The lowest link of a walking robot's leg carries the knee servo and ends in the foot. The datum is the knee axis, with X outward and Y up.

- The servo case, 12 mm wide, passes through the link from Y = −5.8 to 16.7. Its 2.5 mm ears lie on one face, with M2 × 8 bolts and 1.6 mm nuts at Y = −8.45 and 19.35.
- The servo's flat lead, 3.6 × 1.2 mm, leaves the lower end of the case behind the link and must pass through as the servo goes in.
- A rubber foot cap stretches over the lower end. Its mouth is at (−6.4, −46.5), pointing down and 13.5° inward. Inside it is 4.8 mm wide at the mouth, 5.5 mm at 5.8 mm in, and ends in a 4.4 mm round centred 11 mm in. Its slot is 2.6 mm thick unstretched.
- The foot scrubs with about 1.7 N across the link.
- 6,000 a year, indoors. No moulding over 60 mm.

From the upper bolt to the foot's tip is already more than 75 mm, beyond the presses, so this is laser-cut acrylic. At 3 mm it stretches the cap's slot by 0.4 mm, and the bolts pass sheet, ear and nut, 7.1 mm in all.

The window is 23.2 × 12.4 mm, a loose fit on the case because the bolts locate it. A notch 4.2 mm wide and 1 mm deep at its lower end makes room for the lead. The notch runs into the lower bolt hole, and the ear covers both.

The strips beside the window's lower end are the weak section, 1.9 and 2.5 mm wide. A scrub of 1.7 N at 55 mm gives 93 N mm on 6.6 mm³, or 14 MPa, with no help counted from the ears.

Below, the link tapers in two long arcs to a 4.8 mm neck and a barb that fills the cap. Above the servo it rises to a rounded peak.

The model, in CadQuery:

```python
"""Shin."""

import math
import cadquery as cq

SHEET = 3  # all acrylic
M2_HOLE = 2.2
SERVO_L = 22.5
SHAFT_END = 5.8  # from the shaft to the near end of the case
SERVO_MID = SERVO_L / 2 - SHAFT_END
EAR_PITCH = 27.8
EAR_HOLES = [SERVO_MID - EAR_PITCH / 2, SERVO_MID + EAR_PITCH / 2]
SHIN_PEAK, SHIN_SHOULDER = (10.9, 37.8), (-12.8, 18.8)
SHIN_OUTER, SHIN_INNER, SHIN_CREST = (9.3, 2), (-8, -14), (-2, 25.6)  # a point on each of its three arcs
SHIN_PEAK_R, SHIN_SHOULDER_R = 1.8, 1.2
SEAT_W, SEAT_L, SEAT_R = 12.4, 23.2, 0.6
NOTCH_W, NOTCH_L, NOTCH_R = 4.2, 1, 0.3  # lets the lead through beside the case; it opens into the lower ear's hole
ANKLE, FOOT_LEAN = (-6.4, -46.5), 13.5  # mouth of the foot cap, and how far the foot points inward
TOE_NECK, TOE_BARB, TOE_BARB_AT, TOE_RAMP, TOE_END_D, TOE_END_AT = 4.8, 5.6, 5.8, 1.6, 4.4, 11  # under the cap


def point(place, x, y):
    return (place * cq.Location((x, y, 0))).toTuple()[0][:2]


TOE = cq.Location((*ANKLE, 0), (0, 0, 1), -90 - FOOT_LEAN)  # on the shin; X runs down the foot


def toe_outline(wall=0):
    """The barbed end of the shin, or the cap round it, from the cap's mouth along X."""
    steps = [(0, TOE_NECK / 2 + wall), (TOE_BARB_AT - TOE_RAMP, TOE_NECK / 2 + wall), (TOE_BARB_AT, TOE_BARB / 2 + wall)]
    end = TOE_END_D / 2 + wall
    reach_x, reach_y = steps[-1][0] - TOE_END_AT, steps[-1][1]
    angle = math.atan2(reach_y, reach_x) - math.acos(end / math.hypot(reach_x, reach_y))
    touch = (TOE_END_AT + end * math.cos(angle), end * math.sin(angle))
    flank = [*steps, touch]
    return (
        cq.Workplane("XY")
        .polyline([(x, -y) for x, y in flank[::-1]] + flank)
        .threePointArc((TOE_END_AT + end, 0), (touch[0], -touch[1]))
        .close()
        .extrude(SHEET)
        .edges("|Z")
        .filter(lambda e: TOE_RAMP < e.Center().x < TOE_BARB_AT + TOE_RAMP)
        .fillet(2 * TOE_RAMP)
    )


heel, instep = point(TOE, 0, TOE_NECK / 2), point(TOE, 0, -TOE_NECK / 2)
toe, sill = toe_outline().val().moved(TOE), SERVO_MID - SEAT_L / 2

outline = (
    cq.Sketch()
    .arc(heel, SHIN_OUTER, SHIN_PEAK)
    .arc(SHIN_PEAK, SHIN_CREST, SHIN_SHOULDER)
    .arc(SHIN_SHOULDER, SHIN_INNER, instep)
    .segment(instep, heel)
    .assemble()
    .vertices(">Y")
    .fillet(SHIN_PEAK_R)
    .reset()
    .vertices("<X")
    .fillet(SHIN_SHOULDER_R)
    .reset()
)

seat = cq.Workplane("XY").center(0, SERVO_MID).rect(SEAT_W, SEAT_L).extrude(SHEET).edges("|Z").fillet(SEAT_R)
notch = cq.Workplane("XY").center(0, sill).rect(NOTCH_W, 2 * NOTCH_L).extrude(SHEET).edges("|Z").fillet(NOTCH_R)
slot = (
    cq.Workplane("XY")
    .center(0, (sill + EAR_HOLES[0]) / 2)
    .slot2D(sill - EAR_HOLES[0] + M2_HOLE, M2_HOLE, 90)
    .extrude(SHEET)
)
opening = seat.union(notch).union(slot)
corners = [
    opening.edges(cq.selectors.NearestToPointSelector((s * x, y, SHEET / 2))).val()
    for x, y in ((NOTCH_W / 2, sill), (M2_HOLE / 2, sill - NOTCH_L))
    for s in (-1, 1)
]
opening = opening.newObject(corners).fillet(NOTCH_R)

shin = (
    cq.Workplane("XY")
    .placeSketch(outline)
    .extrude(SHEET)
    .union(cq.Workplane(obj=toe))
    .cut(opening)
)
ear_hole = cq.Workplane("XY").center(0, EAR_HOLES[1]).circle(M2_HOLE / 2).extrude(SHEET)

result = shin.cut(ear_hole)
```
